A toy robot needs a raised shield on its chest that frames a light window; 100,000 are wanted a year. Sizes are in mm from the robot's middle (x), its shell's parting plane (forward) and the floor (z). The shield sits on a convex chest whose middle lies 28.5 forward at z 143, 29 at z 155 and 26.3 at z 167, with a wall of 1.5 and four 2.5 holes at x ±15, z 151 and x ±19.5, z 168. A lens is cemented to the shield's front, with a rim about 22 x 13 that plugs into it between z 148 and 161; lamps and an infrared receiver work through that opening. Above, the head's chin comes down to z 175 and swings 30 degrees each way. The toy is for indoor use and must survive falls of 0.9 m.

The shield has to follow a curved chest, leave the window open and stay clear of a moving chin. I mould it in white ABS as a 1.5 mm shell. Its back is cut to the chest's own surface with 0.04 mm left for cement, so the edge closes without a visible gap. On top of each shoulder, where the shield runs back to the parting plane, this hangs on its height: with the top of its form at z 183.4 the wall would end about 1.4 mm above the chest and leave an open slot some 7 mm long, seen from behind. I therefore put the top at z 181.8 (the last row of SHIELD), 1.6 mm lower; the wall's underside then falls 0.1 to 0.3 mm inside the chest's surface, and is cut to it like the rest. That height also shifts the front under the lens's upper edge by about 0.06 mm, where the cement has 0.04, so I ask the lens's designer to cut its back to these same rows. The front stands about 3 to 5 mm proud, and the flanks slope in from a wide base to a smaller face, which lets the piece leave the mould straight forward.

Four 2.3 mm pegs locate it in the 2.5 mm holes. They reach 1.2 mm into the chest's 1.5 mm wall, so nothing stands out inside. The window is 22 to 23 mm wide and 13 mm high at its root and opens forward by 1 degree, for the mould and for the lens's rim. At the top the edge dips to about z 169 in the middle and a little lower beside it, more than 5 mm under the chin.

CAD program (CadQuery, mm):

```python
"""Chest surround. Shield round the chest lens, on four pegs."""

import math
import cadquery as cq

WALL = 1.5
DRAFT = 1
SHELL_DRAFT = 1.5
BOND = 0.04
PEG_D = 2.3
FAR = 60
PELVIS_Z = 83
# how the bottom and the top close, then rows of (z, half width, depth in front, depth behind, fullness)
TORSO = ((3, "flat"), (6, "crown"), (PELVIS_Z, 27, 25.5, 11.5, 2.6), (93, 28.5, 28, 13.8, 2.6), (106, 29, 29, 14.8, 2.8), (115, 28.2, 28.5, 15, 2.8),
         (126, 26.4, 27, 15.3, 2.8), (134, 27.8, 27.5, 16.3, 2.7), (143, 32.5, 28.5, 19, 2.8), (155, 36.8, 29, 22, 3), (167, 36.6, 26.3, 21.5, 3),
         (180.8, 34.5, 21.5, 18.5, 2.9))
SHIELD = (None, (6.5, "crown"), (128, 30, 31, 9, 2.6), (140, 35, 33, 9, 2.6), (150, 39, 33.6, 9, 2.6), (162, 41, 31.3, 9, 2.7), (170, 41, 28, 9, 2.7), (181.8, 39.5, 23.5, 9, 2.7))  # the top is low enough for the wall to meet the chest on the shoulders
SHIELD_BASE = ((0, 133.6), (12, 135.5, 12), (25.5, 148, 20), (28.5, 165), (29.5, 190), (0, 190))
SHIELD_FACE = ((0, 141), (9.5, 141.5, 9), (18, 151, 16), (22, 165), (25, 190), (0, 190))
SHIELD_NECK = ((0, 169.6), (4, 169.6), (5, 166.8), (7.5, 167), (14, 173.5), (20.7, 181), (22.2, 191), (0, 191))
SHIELD_PEGS = ((-15, 151), (15, 151), (-19.5, 168), (19.5, 168))
LENS_WINDOW = ((0, 148), (11, 148, 2), (11.5, 161, 2), (0, 161))


def lean(degrees):
    return math.tan(math.radians(degrees))


def running(lengths):
    """Running totals, from 0."""
    totals = [0]
    for length in lengths:
        totals.append(totals[-1] + length)
    return totals


def arch(row, slope, skew):
    """Half a section as a spline: it stands on the parting, and leans in by the draft."""
    z, half, high, _, n = row
    tip, power = min(slope * high, 0.6 * half), 2 / n
    fine = []
    for k in range(241):
        c = math.cos(k * math.pi / 240)
        r = math.sin(k * math.pi / 240) ** power if 0 < k < 240 else 0
        fine.append(((half - tip * r) * math.copysign(abs(c) ** power, c), high * r))
    run = running(math.dist(p, q) for p, q in zip(fine, fine[1:]))
    flat = [fine[0]]
    for k in range(1, 16):
        s = run[-1] * k / 16
        i = sum(r <= s for r in run) - 1
        t = (s - run[i]) / (run[i + 1] - run[i])
        flat.append(tuple(p + (q - p) * t for p, q in zip(fine[i], fine[i + 1])))
    flat.append(fine[-1])
    ways = [cq.Vector(-tip, -high * way, skew * high * way).normalized() * (run[-1] / 16) for way in (1, -1)]
    return cq.Edge.makeSpline([cq.Vector(s, -h, z + skew * h) for s, h in flat], tangents=ways, parameters=list(range(17)), scale=False)


def closing(row, depth, how):
    """Rows that close an end over depth: as a shallow "crown", or "flat" with an edge of that radius."""
    z, *sizes, n = row
    if how == "crown":
        return [(z + depth * f * f, *(s * f for s in sizes), n) for f in (0.1, 0.25, 0.4, 0.55, 0.7, 0.85, 0.95, 1)]
    return [(z + depth * (1 - math.sqrt(1 - f * f)), *(s - abs(depth) * (1 - f) for s in sizes), n) for f in (0.3, 0.7, 1)]


def even(rows, count):
    """Rows at even steps, on curves through the given ones that never overshoot."""
    steps = [max(math.hypot(b[0] - a[0], b[i] - a[i]) for i in (1, 2, 3)) for a, b in zip(rows, rows[1:])]
    rates = [[(q - p) / h for p, q in zip(a, b)] for a, b, h in zip(rows, rows[1:], steps)]
    slopes = [rates[0], *([2 * p * q / (p + q) if p * q > 0 else 0 for p, q in zip(a, b)] for a, b in zip(rates, rates[1:])), rates[-1]]
    ends, out = running(steps), []
    for i in range(count):
        s = ends[-1] * i / (count - 1)
        k = min(sum(e <= s for e in ends), len(steps)) - 1
        t, h = (s - ends[k]) / steps[k], steps[k]
        out.append([(1 + 2 * t) * (1 - t) ** 2 * a + t * (1 - t) ** 2 * h * p + t * t * (3 - 2 * t) * b + t * t * (t - 1) * h * q
                    for a, b, p, q in zip(rows[k], rows[k + 1], slopes[k], slopes[k + 1])])
    return out


def body(form, inset=0.0):
    """The front half of a smooth solid through the form's rows, less inset all round."""
    start, end, *rows = form
    count, laid = 4 * len(rows) + 10, []
    for k, (z, *sizes, n) in enumerate(rows):
        a, b = rows[max(k - 1, 0)], rows[min(k + 1, len(rows) - 1)]
        step = b[0] - a[0]
        if k == 0:
            z += inset if start else -inset
        if k == len(rows) - 1:
            z -= inset
        laid.append((z, *(s - inset * math.hypot(1, (b[i] - a[i]) / step) for i, s in enumerate(sizes, 1)), n))
    first = closing(laid[0], max(start[0] - inset, 0.5), start[1]) if start else laid[:1]
    last = closing(laid[-1], -max(end[0] - min(inset, 0), 0.5), end[1])[::-1]
    rows, sections = even(first + laid[1:-1] + last, count), []
    for k, r in enumerate(rows):
        a, b = rows[max(k - 1, 0)], rows[min(k + 1, len(rows) - 1)]
        step = max(abs(b[0] - a[0]), 0.01)
        slope = lean(SHELL_DRAFT) * min(math.dist(a[:2], b[:2]) / step, 4)
        skew = lean(DRAFT) * (1 - 2 * k / (len(rows) - 1))
        sections.append(cq.Wire.assembleEdges([arch(r, slope, skew)]))
    skin = cq.Workplane(obj=cq.Solid.makeLoft(sections)).faces("%BSPLINE").val()
    rails, bows = [], []
    for e in skin.Edges():
        (rails if abs(e.positionAt(0.5).y) < 1e-3 else bows).append(e)
    chords = [cq.Edge.makeLine(e.startPoint(), e.endPoint()) for e in bows]
    loops = [rails + chords, *([e, c] for e, c in zip(bows, chords))]
    faces = [cq.Face.makeFromWires(cq.Wire.assembleEdges(loop)) for loop in loops]
    return cq.Solid.makeSolid(cq.Shell.makeShell([skin, *faces])).fix()


def both(points):
    """A symmetric outline from its right half."""
    return (*points, *((-p[0], *p[1:]) for p in points[::-1] if p[0]))


def outline(points, level, grow=0.0):
    """A closed wire through (x, z) or (x, z, corner radius), grown all round, at a level in front of the parting."""
    at = [cq.Vector(*p[:2]) for p in points]
    turn = math.copysign(1, sum(a.cross(b).z for a, b in zip(at, at[1:] + at[:1])))
    corners = []
    for k, p in enumerate(at):
        a, b = (p - at[k - 1]).normalized(), (at[(k + 1) % len(at)] - p).normalized()
        p = p + cq.Vector((a + b).y, -(a + b).x) * (turn * grow / (1 + a.dot(b)))
        if len(points[k]) > 2:
            half = a.getAngle(b) / 2
            r = max(points[k][2] + grow * turn * math.copysign(1, a.cross(b).z), 0.1)
            corner = (p - a * (r * math.tan(half)), p + (b - a).normalized() * (r * (1 / math.cos(half) - 1)), p + b * (r * math.tan(half)))
        else:
            corner = (p,)
        corners.append([(c.x, c.y) for c in corner])
    wire = cq.Workplane("XZ", origin=(0, -level, 0)).moveTo(*corners[0][-1])
    for corner in corners[1:] + corners[:1]:
        wire = wire.lineTo(*corner[0])
        if len(corner) > 1:
            wire = wire.threePointArc(corner[1], corner[2])
    return wire.wire().val()


def stack(*levels):
    """A solid through outlines at rising levels: (level, points, grow)."""
    return cq.Solid.makeLoft([outline(both(points), level, grow) for level, points, grow in levels], True)


def opening(points, root, grow=0.0):
    """A cutter from root outwards, widening by the draft."""
    return stack((root, points, grow), (FAR, points, grow + lean(DRAFT) * (FAR - root)))


def shield_skin(inset=0.0):
    return (
        cq.Workplane(obj=body(SHIELD, inset))
        .intersect(cq.Workplane(obj=stack((-1, SHIELD_BASE, 0.4 - inset), (24, SHIELD_BASE, -inset), (35, SHIELD_FACE, -1.2 * inset), (40, SHIELD_FACE, -3 - inset))))
        .cut(cq.Workplane(obj=opening(SHIELD_NECK, -1, inset)))
    )


pegs = (
    cq.Workplane("XZ", origin=(0, -20, 0))
    .pushPoints(SHIELD_PEGS)
    .circle(PEG_D / 2)
    .extrude(FAR - 20)
    .cut(cq.Workplane(obj=body(TORSO, 1.2)))
    .intersect(cq.Workplane(obj=body(SHIELD, 0.6)))
)

result = (
    shield_skin()
    .cut(shield_skin(WALL))
    .cut(cq.Workplane(obj=body(TORSO, -BOND)))
    .union(pegs)
    .cut(cq.Workplane(obj=opening(LENS_WINDOW, 20)))
)
```
